A motorised screwdriver moves up and down on a small rail. This plate joins its motor mount to the two rail blocks. Datum: the spindle's axis, with z 0 at the mount's top.

Block faces lie 53 mm behind the axis, the blocks 27 wide, centred on x 0 at z -5.5 and 29.5, each with M3 threads 20 apart across and 15 along. The mount's rear face is 42 mm behind the axis, z -12 to 0. It has M4 threads at x ±17.5 and 4 mm dowels at x ±11, all at z -6.

Left and right, keep within x ±25, and above z 8 within ±17: at the top of the stroke the plate runs up between fixed brackets, whose edges lie at x -19 and 18. At the top of the stroke a cylinder lifts with 132 N at x 33 while a stop holds at x -33. The bit must stay on the axis of a fixed nozzle below. It all moves with every screw, so keep it light. Yearly: 300.

The plate has 11 mm to fill between blocks and mount. I make it 12 mm thick and sink the blocks 1 mm into a groove. The groove is 0.3 mm wider than the blocks, which lie against one flank of it. That sets the plate square without relying on screw clearance.

The end of the up stroke is the hard case: 132 N x 66 mm = 8.7 N m twists the plate sideways. Over the 35 mm between the blocks this is 250 N on each, and the groove takes part of it. At the mount the dowels, 22 mm apart, can carry the twist with 400 N each. One has a reamed hole and the other a slot.

The plate is 34 mm wide over the blocks. At the foot it widens to 44 mm, so the M4 screws can enter from behind, beside the lower block. The block screws' heads are sunk in the front. It is milled from 6061 and anodised.

The part in CadQuery (millimetres):

```python
"""Driver plate. Joins the two blocks of the air slide and carries the motor mount on its wings.

Drawn lying on its rear face: x is the brief's x, y is the brief's z, and z counts forward from 54 mm behind the spindle's axis.
"""

import cadquery as cq

CLEARANCE = {2: 2.4, 3: 3.4, 4: 4.5, 5: 5.5, 6: 6.6, 8: 9}
COUNTERBORE = {2: 4.4, 3: 6.5, 4: 8, 5: 10, 6: 11}
DOWEL_D = 4
DOWEL_FLOAT = 1  # the second pin of a pair stands in a slot that is so much longer than wide
RAIL12 = dict(w=12, h=8, pitch=25, top=13, gap=3, block_w=27, block_l=34.7, steel_l=22, holes=(15, 20), deep=3.5)  # MGN12C
REGISTER, REGISTER_PLAY = 1, 0.3  # grooves for the head rail and its blocks, which lie against the right flanks
HEAD_BLOCKS = (-5.5, 29.5)
BACK_PLATE_W, BACK_PLATE_T, BACK_PLATE_Z, BACK_PLATE_WING = 34, 12, (-18, 54), 22
MOUNT_T = 12

half = BACK_PLATE_W / 2
bottom, top = BACK_PLATE_Z

# Plate with wings
plate = (
    cq.Workplane("XY")
    .polyline([
        (-BACK_PLATE_WING, bottom),
        (BACK_PLATE_WING, bottom),
        (BACK_PLATE_WING, 0),
        (half, 0),
        (half, top),
        (-half, top),
        (-half, 0),
        (-BACK_PLATE_WING, 0),
    ])
    .close()
    .extrude(BACK_PLATE_T)
    .edges("|Z")
    .edges(cq.selectors.BoxSelector((-half - 1, -1, -1), (half + 1, 1, BACK_PLATE_T + 1)))
    .fillet(4.5)
)

# Groove for the blocks
left, right = -RAIL12["block_w"] / 2 - REGISTER_PLAY, RAIL12["block_w"] / 2
groove = cq.Workplane("XY").box(right - left, top - bottom, REGISTER, centered=False).translate((left, bottom, 0))
plate = plate.cut(groove)

# Feed block screws
along, across = RAIL12["holes"]
for z in HEAD_BLOCKS:
    plate = (
        plate.faces(">Z")
        .workplane(origin=(0, z, BACK_PLATE_T))
        .rarray(across, along, 2, 2)
        .cboreHole(CLEARANCE[3], COUNTERBORE[3], BACK_PLATE_T - REGISTER - 7)
    )

# Mount screws, and a hole and a slot for the mount dowels
result = (
    plate.faces(">Z")
    .workplane(origin=(0, -MOUNT_T / 2, BACK_PLATE_T))
    .pushPoints([(-17.5, 0), (17.5, 0)])
    .hole(CLEARANCE[4])
    .faces(">Z")
    .workplane(origin=(-11, -MOUNT_T / 2, BACK_PLATE_T))
    .hole(DOWEL_D)
    .faces(">Z")
    .workplane(origin=(11, -MOUNT_T / 2, BACK_PLATE_T))
    .slot2D(DOWEL_FLOAT + DOWEL_D, DOWEL_D)
    .cutThruAll()
)
```
